This gear carries the drive across a robot's wrist, from a 24-tooth pinion to a 74-tooth wheel, both spur gears of module 2 with 20° teeth. Their centres lie on one line on opposite sides of it, 116 mm and 166 mm away, and with the pinion's lower tooth face as datum their teeth span 0 to 18 mm. It runs on a 30 × 72 × 27 mm cylindrical roller bearing that stands from −7 to 20 mm on a fixed 48 mm boss, in a greased room whose floor is at −16 mm and whose cover is at 28 mm. The pinion gives 12 N m at peak, in both directions, and the idler turns at up to 1,300 rpm; the yearly need is 150.

The two centre distances settle the tooth count: 2 × 116 / 2 − 24 = 92, and 2 × 166 / 2 − 74 = 92 as well. The pitch diameter is 184 mm.

The tooth force is 12 / 0.024 = 500 N. On an idler the two meshes push the same way, so the bearing sees about 1,000 N. Each tooth is also bent both ways in every turn. I hob it from 16MnCr5, case-harden it and grind it; at 18 mm of face width the load is light, and the hard flanks are there for wear.

The bearing is longer than the teeth, so a 90 mm hub runs from −10 to 25 mm. Its outer ring is pressed into a bore ground 0.012 mm under 72 mm. A 3 mm shoulder holds it below, open to 64 mm so that it turns clear of the boss. A circlip holds it above. The hub stays 6 mm off the floor and 3 mm under the cover.

The part in build123d (millimetres):

```python
"""Bend idler."""

import math
from dataclasses import dataclass
from build123d import *

LIGHT_GRIP = 0.012
HEAVY_GRIP = 0.03
X, Y, Z = Vector(1, 0, 0), Vector(0, 1, 0), Vector(0, 0, 1)


def polar(r, angle):
    return r * math.cos(math.radians(angle)), r * math.sin(math.radians(angle))


def rounded(corners):
    """A face through corners (u, v) or (u, v, radius)."""
    corners = [c for k, c in enumerate(corners) if math.dist(c[:2], corners[k - 1][:2]) > 1e-6]
    points, bends = [Vector(*c[:2]) for c in corners], []
    for k, (p, c) in enumerate(zip(points, corners)):
        a, b = (points[k - 1] - p).normalized(), (points[(k + 1) % len(points)] - p).normalized()
        r, half = c[2] if len(c) > 2 else 0, math.radians(a.get_angle(b)) / 2
        bends.append((p + a * (r / math.tan(half)), p + (a + b).normalized() * (r / math.sin(half) - r), p + b * (r / math.tan(half))) if r else (p,))
    return joined(bends)


def joined(bends):
    edges = []
    for bend, after in zip(bends, bends[1:] + bends[:1]):
        edges += [Edge.make_three_point_arc(*bend)] if len(bend) == 3 else []
        edges += [Edge.make_line(bend[-1], after[0])] if (bend[-1] - after[0]).length > 1e-6 else []
    face = Face(Wire(edges))
    return face if face.normal_at().Z > 0 else joined([bend[::-1] for bend in bends[::-1]])


def disc(d, u=0, v=0):
    return Face(Wire.make_circle(d / 2, Plane((u, v, 0))))


def block(x0, x1, y0, y1, z0, z1):
    return Solid.make_box(x1 - x0, y1 - y0, z1 - z0, Plane((x0, y0, z0)))


def chamfered(profile):
    """Corners (r, z) of a half section whose corners (r, z, chamfer) are broken."""
    out = []
    for k, (r, z, *c) in enumerate(profile):
        for other in (profile[k - 1], profile[(k + 1) % len(profile)]) if c else ((r, z),):
            step = c[0] / math.dist(other[:2], (r, z)) if c else 0
            out.append((r + (other[0] - r) * step, z + (other[1] - z) * step))
    return out


def half_section(profile):
    return Plane.XZ * rounded(chamfered(profile))


def facing(point, way):
    """The place whose z axis points along way."""
    return Plane(point, x_dir=Y if abs(Vector(way).X) > 0.9 else X, z_dir=way).location


def turned(profile, point=(0, 0, 0), way=Z):
    return facing(point, way) * Solid.revolve(half_section(profile), 360, Axis.Z)


def tube(bore, d, z0, z1, c=0):
    """The half section of a bar or ring, chamfered by c."""
    c = (c,) if c else ()
    return [(bore / 2, z0, *(c if bore else ())), (d / 2, z0, *c), (d / 2, z1, *c), (bore / 2, z1, *(c if bore else ()))]


@dataclass(frozen=True)
class Groove:
    """A circlip's groove to DIN 472; it runs from centre along way."""
    centre: Vector
    way: Vector
    d: float
    width: float

    def solids(self):
        return [turned(tube(0, self.d, 0, self.width), self.centre, self.way)]


def machine(*cuts):
    """Takes the cuts out of the part that is being built."""
    for cut in cuts:
        add(cut.solids(), mode=Mode.SUBTRACT)


def gear_outline(module, teeth):
    """Involute teeth of 20 degrees, one on the x axis, with 0.06 module of backlash in a pair."""
    pitch, alpha = module * teeth / 2, math.radians(20)
    base, root, tip = pitch * math.cos(alpha), pitch - 1.25 * module, pitch + module

    def half(r):
        lean = math.acos(min(base / r, 1))
        return math.degrees((math.pi / 2 - BACKLASH) / teeth + math.tan(alpha) - alpha - math.tan(lean) + lean)
    form = max(base, root + 0.4 * module)
    flank = [(r, half(r)) for r in (form + (tip - form) * t for t in (0, 0.15, 0.4, 0.7, 1))]
    gap = 180 / teeth - flank[0][1]
    fillet = [flank[0], (root + 0.45 * (form - root), flank[0][1] + 0.12 * gap), (root + 0.08 * (form - root), flank[0][1] + 0.5 * gap)]
    edges = []
    for k in range(teeth):
        at = lambda r, a: Vector(*polar(r, 360 * k / teeth + a))
        edges += [Edge.make_spline([at(r, -a) for r, a in flank]), Edge.make_three_point_arc(at(tip, -half(tip)), at(tip, 0), at(tip, half(tip))),
                  Edge.make_spline([at(r, a) for r, a in flank[::-1]]), Edge.make_spline([at(r, a) for r, a in fillet] + [at(root, 180 / teeth)] + [at(r, 360 / teeth - a) for r, a in fillet[::-1]])]
    return Face(Wire(edges))


BACKLASH = 0.03  # of the module, off each gear's teeth


@dataclass(frozen=True)
class Bearing:
    """A bearing's sizes and weight; grip is the interference of its rings, seat the bore and journal the shaft that give it."""
    name: str
    bore: float
    d: float
    width: float
    grams: float
    taper: bool = False

    @property
    def grip(self):
        return LIGHT_GRIP if self.d < 80 else HEAVY_GRIP

    @property
    def seat(self):
        return round(self.d - self.grip, 3)

    @property
    def journal(self):
        return self.bore + self.grip


KEY = {19: (6, 2.5), 24: (8, 3), 25: (8, 3), 32: (10, 3), 35: (10, 3), 90: (25, 5)}  # DIN 6885: width, and height above the shaft
KEY_PLAY = 0.3


def keyed(d, z0, z1, play=0):
    return block(0, d / 2 + KEY[d][1] + play, -KEY[d][0] / 2, KEY[d][0] / 2, z0, z1)


IDLER_BEARING = Bearing("cylindrical roller bearing NUP 2306, 30 x 72 x 27", 30, 72, 27, 540)


@dataclass(frozen=True)
class Gear:
    """A spur gear with teeth from z = 0 to width; inside: the half section's corners that lie within the rim; its bore is ground grip under size; journal: a ground hub; groove: for a circlip in the bore."""
    module: float
    teeth: int
    width: float
    inside: tuple
    bore: float
    keys: int = 1
    grip: float = 0
    journal: float = 0
    groove: Groove = None

    @property
    def blank(self):
        tip = self.module * (self.teeth / 2 + 1)
        return [(tip, 0), (tip, self.width), *((r - self.grip / 2 * (r == self.bore / 2), *rest) for r, *rest in self.inside)]


def idler_gear(module, teeth, width, b, low, inside, groove):
    """Its bearing is held between a shoulder at low and a circlip."""
    return Gear(module, teeth, width, inside, b.d, 0, b.grip, groove=Groove(Z * (low + b.width), Z, groove, 2.65))


BEND_MODULE, BEND_TEETH, BEND_FACE, IDLER_5_BOSS = 2, (74, 92, 24), (152, 170), 145  # wheel, idler, pinion
BEND_WIDTH, IDLER_5_LOW = BEND_FACE[1] - BEND_FACE[0], IDLER_5_BOSS - BEND_FACE[0]
IDLER_SHOULDER, IDLER_HUB, IDLER_5_TOP = 32, 45, IDLER_5_LOW + IDLER_BEARING.width + 5
IDLER_WHEEL_5 = idler_gear(BEND_MODULE, BEND_TEETH[1], BEND_WIDTH, IDLER_BEARING, IDLER_5_LOW,
                           ((IDLER_HUB, BEND_WIDTH), (IDLER_HUB, IDLER_5_TOP, 1), (IDLER_BEARING.d / 2, IDLER_5_TOP, 0.5), (IDLER_BEARING.d / 2, IDLER_5_LOW), (IDLER_SHOULDER, IDLER_5_LOW),
                            (IDLER_SHOULDER, IDLER_5_LOW - 3), (IDLER_HUB, IDLER_5_LOW - 3, 1), (IDLER_HUB, 0)), 75)
g = IDLER_WHEEL_5

with BuildPart() as gear:
    revolve(half_section(g.blank), axis=Axis.Z)
    extrude(Plane.XY.offset(-1) * (disc(g.module * (g.teeth + 6)) - gear_outline(g.module, g.teeth)), amount=g.width + 2, mode=Mode.SUBTRACT)
    for k in range(g.keys):
        add(Rot(0, 0, 180 * k) * keyed(g.bore, -60, 60, KEY_PLAY), mode=Mode.SUBTRACT)
    if g.groove:
        machine(g.groove)

result = gear.part
```
